A gripper table carries a formwork panel. At the far end, two jaws must lock into the panel's end frame from inside, so a moving piece has to join them to their cylinder.

y is from the table's middle, z from its top face.
- Jaws: 10 mm thick, bearing on the frame's inner face at y = 970 mm, centred 218 mm to each side. Each has two M6 threads 80 mm apart at z = 36 mm.
- Panel underside: z = 18 mm.
- Cylinder rod: end face at y = 640 mm, z = -23 mm, on the middle line, with an M6 thread. The table is open there.
- Guides: four 16 mm buttons at y = 530 and 840 mm, 250 mm to each side, on 3 mm washers. Their 30 mm heads, with undersides at z = 11.4 mm, hold the slide down.
- Stroke: 40 mm, opening toward the middle.
- Loads: 850 N from the cylinder's spring; 1,250 N upward at the jaws.
- Ten a year; crews handle it.

Only 18 mm is free under the panel, so the slide is a plate: 8 mm of aluminium 5052, 560 mm wide, on the 3 mm washers. That leaves 7 mm above it.

Two bends replace welded brackets. The end turns up into a lip that carries the jaws from behind. A 60 mm tongue, cut from the plate's middle, turns down through the table to meet the rod. Both bends have a 12 mm inside radius, one and a half times the thickness.

The upward pull acts 145 mm beyond the outer buttons: 181 N m. Bending is greatest beside the opening that the tongue leaves, where 340 mm of width remains, at about 35 MPa. The spring bends the tongue's root with 850 N x 30 mm, or 40 MPa.

The four slots are 16.4 mm wide and run 3 mm past each end of the stroke, so the panel and the cylinder set the stops and not the buttons. Cut edges are chamfered by 0.3 mm.

CAD program (FreeCAD, mm):

```python
"""Inner slide, drawn with the jaws shut: x and y from the table's middle, z from the plate's underside, 3 mm above the table's top face.

The constants for heights count from the gripper's underside, 52 mm below the table's top face.
"""

import math
import FreeCAD as App
import Part
from FreeCAD import Vector

SIDES = (1, -1)  # right, left
CLEAR = {3: 3.4, 4: 4.5, 5: 5.5, 6: 6.6, 8: 9, 10: 11, 12: 13.5, 16: 17.5}  # ISO 273 medium
EDGE_BREAK = 0.3  # on cut edges that a hand meets
CLAMP_STROKE = 40
FRAME_TUBE = 40
HUB_PLATE_T = 8
TABLE_T = 4
TABLE_Z = HUB_PLATE_T + FRAME_TUBE
TABLE_TOP = TABLE_Z + TABLE_T
SLIDE_W, SLIDE_T, SLIDE_R, SLIDE_START, GLIDE_T, LIP_TOP = 560, 8, 12, 445, 3, 100
SLIDE_Z, BUTTONS, BUTTON_D = TABLE_TOP + GLIDE_T, [(x, y) for x in (-250, 250) for y in (530, 840)], 16
JAW_T = 10
JAW_X = 218
JAW_SCREW_Z = 88
CLAMP_LUG_W = 60
CLAMP_ROD_Z = 29
SLIDE_WINDOW = 110
INNER_LUG_Y = 640  # the far slide locks from inside the panel's frame, so that this end butts against the row that is laid
PANEL_L = 2000
PANEL_WALL = 30
CLAMP_RESERVE = 3  # the slots go on so far past each end of the stroke


def slot(x, y1, y2, w):
    """A cutter for a slot along y, from centre to centre."""
    r = w / 2
    a, b = Vector(x + r, y1, 0), Vector(x + r, y2, 0)
    c, d = Vector(x - r, y2, 0), Vector(x - r, y1, 0)
    wire = Part.Wire([
        Part.LineSegment(a, b).toShape(),
        Part.Arc(b, Vector(x, y2 + r, 0), c).toShape(),
        Part.LineSegment(c, d).toShape(),
        Part.Arc(d, Vector(x, y1 - r, 0), a).toShape(),
    ])
    return Part.Face(wire).extrude(Vector(0, 0, SLIDE_T))


def bent_sheet(width, start, root, tip):
    """A sheet from y = start, bent at y = root into a flange that ends at z = tip; up if the tip is positive."""
    t, r = SLIDE_T, SLIDE_R

    def at(y, z):
        return Vector(-width / 2, y, z if tip > 0 else t - z)

    def arc(radius):
        k = radius * math.sqrt(0.5)
        return Part.Arc(at(root, r + t - radius), at(root + k, r + t - k), at(root + radius, r + t)).toShape()

    def line(a, b):
        return Part.LineSegment(a, b).toShape()

    top = tip if tip > 0 else t - tip
    wire = Part.Wire([
        line(at(start, 0), at(root, 0)),
        arc(r + t),
        line(at(root + r + t, r + t), at(root + r + t, top)),
        line(at(root + r + t, top), at(root + r, top)),
        line(at(root + r, top), at(root + r, r + t)),
        arc(r),
        line(at(root, t), at(start, t)),
        line(at(start, t), at(start, 0)),
    ])
    return Part.Face(wire).extrude(Vector(width, 0, 0))


def cut_edges(sheet, t):
    """The edges on both sides of a sheet's cut faces, which are its thickness wide."""
    def across(edge):
        return abs(edge.Length - t) < 0.01

    cut = [face for face in sheet.Faces
           if isinstance(face.Surface, Part.Plane)
           and any(across(edge) for edge in face.Edges)
           and 2 * face.Area < t * face.OuterWire.Length]
    return [edge for face in cut for edge in face.Edges if not across(edge)]


JAW_SCREWS = [(side * JAW_X + x, JAW_SCREW_Z) for side in SIDES for x in (-40, 40)]
JAW_FACE = PANEL_L / 2 - PANEL_WALL


def make_inner_slide():
    """A slide with its lip bent up for the jaws, and a lug bent down for its cylinder."""
    lip = JAW_FACE - JAW_T - SLIDE_T
    end, root = lip - SLIDE_R, INNER_LUG_Y - SLIDE_R

    part = bent_sheet(SLIDE_W, SLIDE_START, end, LIP_TOP - SLIDE_Z)
    corners = [e for e in part.Edges
               if e.CenterOfMass.y < SLIDE_START + 1 and abs(e.CenterOfMass.x) > SLIDE_W / 2 - 1]
    part = part.makeFillet(10, corners)

    window_start = root - 8
    window = Part.makeBox(220, INNER_LUG_Y + SLIDE_WINDOW - window_start, SLIDE_T, Vector(-110, window_start, 0))
    lug = bent_sheet(CLAMP_LUG_W, window_start, root, CLAMP_ROD_Z - 13 - SLIDE_Z)
    part = part.cut(window).fuse(lug).removeSplitter()

    cutters = [slot(x, y - CLAMP_RESERVE, y + CLAMP_STROKE + CLAMP_RESERVE, BUTTON_D + 0.4) for x, y in BUTTONS]
    for x, z in JAW_SCREWS:
        cutters.append(Part.makeCylinder(CLEAR[6] / 2, SLIDE_T, Vector(x, lip, z - SLIDE_Z), Vector(0, 1, 0)))
    cutters.append(Part.makeCylinder(CLEAR[6] / 2, SLIDE_T, Vector(0, INNER_LUG_Y, CLAMP_ROD_Z - SLIDE_Z), Vector(0, 1, 0)))
    for cutter in cutters:
        part = part.cut(cutter)

    return part.makeChamfer(EDGE_BREAK, cut_edges(part, SLIDE_T))


result = make_inner_slide()
Part.show(result)
```
